Two cameras in the hollow middle of a robot's lift, one looking up and one down, share this mount with an image board, and the three must go in as one closed module under a hood with a 148 mm flange. The mount lies on a flat seat inside a 152 mm bore, over a 104 mm opening, and is held by four M4 screws on a 132 mm circle that also pass through the flange. All boards have M3 holes in a 54 mm square; one hangs 30 mm below on threaded standoffs and one stands 12 mm above, and two bundles of leads pass from one side to the other through rubber grommets for a 20 mm hole in 3 mm sheet. Loads are a few newtons, and one goes into each of 3,000 robots a year.

Everything here bolts to a flat face, so a disc of aluminium sheet is enough: 5052-H32, laser cut and tumbled. It is 3 mm thick because the grommets' groove is made for that, and it is stiff enough for three small boards.

The disc is 151.4 mm across, so the bore centres it with 0.3 mm of play all round. Four 5 mm holes take the M4 screws. Four 3.4 mm holes in the 54 mm square serve both sides at once: the studs of the lower standoffs pass through and screw into the upper ones, which clamps the plate between them.

The grommets sit 39.5 mm from the middle on either side. There they miss the standoffs, and their lower flanges just fit inside the opening in the seat. Two tapped M3 holes on the screw circle, at 45° to the others, hold the hood, so the module stays closed until the long screws go in.

CAD program (build123d, mm):

```python
"""Camera plate."""

import math
from build123d import *

SCREW_BORE = 76
CABLE_WAY_X = 39.5
CAMERA_PITCH = 54
CAMERA_PLATE_T, CAMERA_SCREW_R = 3, 66
BOTTOM = (Align.CENTER, Align.CENTER, Align.MIN)
CLEARANCE = {3: 3.4, 4: 4.5, 5: 5.5, 6: 6.6, 8: 9, 10: 11}  # ISO 273, medium
SIDES = (1, -1)


def polar(radius, degrees, centre=(0, 0)):
    return (centre[0] + radius * math.cos(math.radians(degrees)), centre[1] + radius * math.sin(math.radians(degrees)))


def bolt_circle(radius, count, first=0, centre=(0, 0)):
    return [polar(radius, first + 360 * k / count, centre) for k in range(count)]


def both(*points):
    """Each point on the left and on the right."""
    return [(x, side * y) for x, y in points for side in SIDES]


def four(*points):
    """Each point in all four quarters."""
    return [(end * x, y) for end in SIDES for x, y in both(*points)]


def bores(points, diameter, z0, z1):
    """Upright cylinders to cut from a piece."""
    with BuildPart() as plugs:
        with Locations(*[(x, y, min(z0, z1)) for x, y in points]):
            Cylinder(diameter / 2, abs(z1 - z0), align=BOTTOM)
    return plugs.part


CAMERA_SCREWS, HOOD_RIM_SCREWS = bolt_circle(CAMERA_SCREW_R, 4), bolt_circle(CAMERA_SCREW_R, 2, 45)
CAMERA_HOLES = four((CAMERA_PITCH / 2, CAMERA_PITCH / 2))
CABLE_WAYS = [(end * CABLE_WAY_X, 0) for end in SIDES]


def camera_plate_outline():
    with BuildSketch() as flat:
        Circle(SCREW_BORE - 0.3)
        with Locations(*CABLE_WAYS):
            Circle(RUBBER_GROMMET_HOLE / 2, mode=Mode.SUBTRACT)
        with Locations(*CAMERA_SCREWS):
            Circle(2.5, mode=Mode.SUBTRACT)
        with Locations(*CAMERA_HOLES):
            Circle(CLEARANCE[3] / 2, mode=Mode.SUBTRACT)
    return flat.sketch


RUBBER_GROMMET_HOLE = 20  # hole in the panel

with BuildPart() as body:
    extrude(camera_plate_outline(), amount=CAMERA_PLATE_T)
    add(bores(HOOD_RIM_SCREWS, 3, 0, CAMERA_PLATE_T), mode=Mode.SUBTRACT)

result = body.part
```
